Between a control box and its door lies a frame that the door seals against. Dimensions are from the frame's centre and front face. The box behind it measures 450 x 800 mm outside. A finished mounting panel, 340 x 710, must go in through the frame. The door's seal is 20 wide and runs round a rectangle of 375 x 745, measured on its centre line. The door's outer face is 24 in front, and its latch cams close 27 behind that face, reaching 190 to the side. Door hinges are welded to its face at one side. The frame carries only the door's weight and the seal's light pressure, in oily air. One per collector, 80 a year.

The panel is wired outside the box, so it sets the opening: 350 x 720 mm leaves 5 mm all round it. The seal then starts 2.5 mm outside the opening's edge and lies wholly on steel.

The outline is the box's own 450 x 800 mm. This leaves 50 mm at the sides, enough for seal and hinges, and 40 mm above and below. The cams reach 15 mm behind the side's edge.

A thickness of 3 mm brings the back of the frame exactly to the cams. The piece is a flat plate of S235, laser cut with 3 mm radii in the opening's corners, then welded to the box and painted with it.

CAD program (CadQuery, mm):

```python
"""Box front: its back is z = 0, and the front face, from which the brief measures, is z = 3."""

import cadquery as cq

SHEET = 3
BOX_DOOR = (420, 790, 350, 720, 0)
BOX_W = 450
BOX_H = 800

# Cut-out with round corners, right through.
window = (
    cq.Workplane("XY")
    .rect(*BOX_DOOR[2:4])
    .extrude(SHEET, both=True)
    .edges("|Z")
    .fillet(SHEET)
)

front = cq.Workplane("XY").rect(BOX_W, BOX_H).extrude(SHEET).cut(window)

result = front
```
